Under a robot's lift deck, one rail on each side passes the load down to the lifting rollers. Take y from the rail's middle and x from its centreline.

The deck's underside lies 60 mm above the wear shoes and is held by M6 screws at y = ±100 and ±300. From below come M6 screws for two shoes, at y = ±147.1 and ±259.1, and for two cross ties, at y = ±283 and ±313. The rollers press up under the shoes at y = ±203 and both wander 30 mm toward +y during a stroke.

A laden cart sets 736 N down on this rail at y = -298 and again at y = 322. Turning cranks have their outer face 14.5 mm inboard of the centreline, and the rail moves past them. Mass counts, since it is lifted every time. Make 400 a year.

The gap of 60 mm between deck and shoes is a stock bar height, so the rail is 25 x 60 mm 6061 flat bar, sawn to length and tapped. Its long faces need no milling.

The worst bending comes when the rollers have wandered toward +y and the load at y = -298 hangs 125 mm beyond them: 736 x 125 / 15,000 mm³ = 6 MPa. Strength therefore doesn't set the width. The 25 mm gives the M6 threads plenty of metal on both sides and keeps the inner face 2 mm clear of the cranks.

Threads are 14 mm deep on top and 12 mm below, all blind. The bar is 670 mm long, which leaves 22 mm beyond the last tie screw. All holes lie evenly about the middle, so the same rail serves left and right.

The model, in OpenSCAD:

```openscad
// Carrier rail. Here z runs along the bar from one end, so the brief's y = 0 lies at z = 335; y points up, from mid-height.

$fn = 96;
eps = 0.01;

SIDES = [1, -1];
THREAD = 6;
PITCH = 1;
TAP_DRILL = 5;

DECK_FRONT = -325;
DECK_REAR = 411;
DECK_Y = (DECK_FRONT + DECK_REAR) / 2;
CHAIN_PITCH = 12.7;
CHAIN_SPAN = 32;
SHAFT_SPAN = CHAIN_SPAN * CHAIN_PITCH - 0.2;  // between the two crank shafts, 0.2 short so that the chain joining them goes on slack
SHAFT_Y = [DECK_Y - SHAFT_SPAN / 2, DECK_Y + SHAFT_SPAN / 2];
CARRIER_W = 25;
CARRIER_H = 60;
CARRIER_L = 670;
SHOE_SCREW = 56;
GUIDE_SPAN = 298;
TIE_SCREWS = [-15, 15];
DECK_SCREWS = [-300, -100, 100, 300];
SHOE_SCREWS = [for (y = SHAFT_Y, e = SIDES) y + e * SHOE_SCREW];

// A hole that runs down from the origin.
module hole(d, depth) {
    translate([0, 0, -depth])
        cylinder(d = d, h = depth + eps);
}

// Blind thread, with the tap drill three pitches deeper.
module tapped(depth) {
    hole(THREAD, depth);
    hole(TAP_DRILL, depth + 3 * PITCH);
}

module top_tapped(z, depth) {
    translate([0, CARRIER_H / 2, z])
        rotate([-90, 0, 0])
            tapped(depth);
}

module bottom_tapped(z, depth) {
    translate([0, -CARRIER_H / 2, z])
        rotate([90, 0, 0])
            tapped(depth);
}

difference() {
    translate([-CARRIER_W / 2, -CARRIER_H / 2, 0])
        cube([CARRIER_W, CARRIER_H, CARRIER_L]);

    for (y = DECK_SCREWS)
        top_tapped(CARRIER_L / 2 + y, 14);

    for (y = SHOE_SCREWS)
        bottom_tapped(CARRIER_L / 2 + y - DECK_Y, 12);

    for (s = SIDES, y = TIE_SCREWS)
        bottom_tapped(CARRIER_L / 2 + s * GUIDE_SPAN + y, 12);
}
```
